Inside a robot's slim forearm, a 1.15 kg servo motor drives the wrist by a belt that runs along x, and its mounting must let it move 1.5 mm either way to tension that belt. With the motor's axis and front face as datum, the motor has a 60 mm square flange, a 50 mm pilot and four M5 screw positions on a 70 mm circle at 45°; it sits in a 66 × 64 mm window, beside which the casting has M4 threads at (±39, ±12), in seats level with the motor's face. The opening is 78 mm high in y, the belt pulls 34 N at peak, no water or dust gets in, and yearly need is 1,000.

Height is scarce here and length is not, so the fixing points lie fore and aft of the motor and the plate grows only along the belt. It measures 94 × 62.5 mm, in an opening 78 mm high.

Four slots, 4.5 mm wide, run along x with 1.5 mm of travel each way. Being parallel to the belt, they lead the motor straight along it, and the level seats keep the pulleys in line while it is tensioned.

I choose 5 mm S235, laser-cut and zinced. The motor's M5 screws come through its flange from behind and need threads in the plate; 5 mm gives them one diameter. With 34 N of belt pull, strength asks for nothing more.

A 50.2 mm bore takes the motor's pilot. The edge runs 6.5 mm outside the hole centres, which leaves 4 mm beside the threads.

CAD program (OpenSCAD, mm):

```openscad
// Forearm motor plate.

$fn = 96;

eps = 0.01;

// Motor
pilot = 50;
pcd = 70;
screw = 5;
plate = 5;  // thickness of what it is screwed to

ears = [[39, 12], [-39, 12], [-39, -12], [39, -12]];  // slots of the motor plate
ear_clearance = 4.5;  // M4

SLOT_TRAVEL = 1.5;
PLATE_EDGE = 6.5;

module motor_screws() {
    for (angle = [45 : 90 : 315])
        rotate(angle) translate([pcd / 2, 0]) children();
}

module slot_ends(ear) {
    for (way = [-1, 1])
        translate([ear[0] + way * SLOT_TRAVEL, ear[1]]) children();
}

module outline() {
    hull() {
        motor_screws() circle(PLATE_EDGE);
        for (ear = ears)
            slot_ends(ear) circle(PLATE_EDGE);
    }
}

difference() {
    linear_extrude(plate) outline();

    translate([0, 0, -eps]) linear_extrude(plate + 2 * eps) {
        circle(d = pilot + 0.2);
        for (ear = ears)
            hull() slot_ends(ear) circle(d = ear_clearance);
        // motor screws
        motor_screws() circle(d = screw);
    }
}
```
